A key lock sits in the lever of a door latch. Half a turn must swing this part under a fixed bridge, so that the lever cannot be lifted.

Measured from the lock's axis and the seat at the end of its plug:

- The plug ends in a spigot 5.5 mm across with two flats 4 mm apart, 1.3 mm long. An M3 screw with a 6 mm washer holds the part on it.
- The bridge spans from 6.3 to 7.8 mm off the axis. Its underside is 0.6 mm outward of the seat, and its legs are 12 mm apart.
- A fixed sole lies 3.8 mm inward of the seat; screw head and washer take 2.05 mm of that.
- The part turns between the lever's side walls, which stand 8.4 mm off the axis.
- Pulling the locked lever presses the part against the bridge with about 125 N.
- Outdoor air; 3,000 a year.

Room decides the thickness. Between seat and sole there are 3.8 mm, of which screw and washer take 2.05, so 1.75 mm remain. Sheet of 1.5 mm fits, and being thicker than the 1.3 mm spigot it is clamped when the screw is tightened.

It is a flat piece of S355, laser cut and zinc plated, with no bend. The hole is the spigot's shape with 0.2 mm of play, so the flats carry the key's turn.

An arm 6 mm wide reaches 8 mm from the axis, just past the bridge's far face. Its corners are rounded to 2 mm and sweep a radius of 8.1 mm, while the lever's walls stand at 8.4 mm and the bridge's legs begin at 8.7 mm. Square corners would sweep 8.5 mm and strike the walls. An 11 mm hub leaves metal round the hole.

I estimate about 190 MPa under the pull, roughly half of yield, to be confirmed by test.

The model, in build123d:

```python
"""Lock cam. The lock's axis is z, pointing outward; the plug's seat is at z = 1.5, and the arm points toward -y."""

from build123d import *

THICK_SHEET = 1.5
SPIGOT = (5.5, 4)
CAM_REACH = 8
CAM_W = 6
CAM_HUB = 11


def double_d(d, flats):
    with BuildSketch() as section:
        Circle(d / 2)
        Rectangle(flats, d, mode=Mode.INTERSECT)
    return section.sketch


with BuildPart() as cam:
    with BuildSketch():
        Circle(CAM_HUB / 2)
        RectangleRounded(CAM_W, CAM_REACH, 2, align=(Align.CENTER, Align.MAX))
        add(double_d(SPIGOT[0] + 0.2, SPIGOT[1] + 0.2), mode=Mode.SUBTRACT)
    extrude(amount=THICK_SHEET)

result = cam.part
```
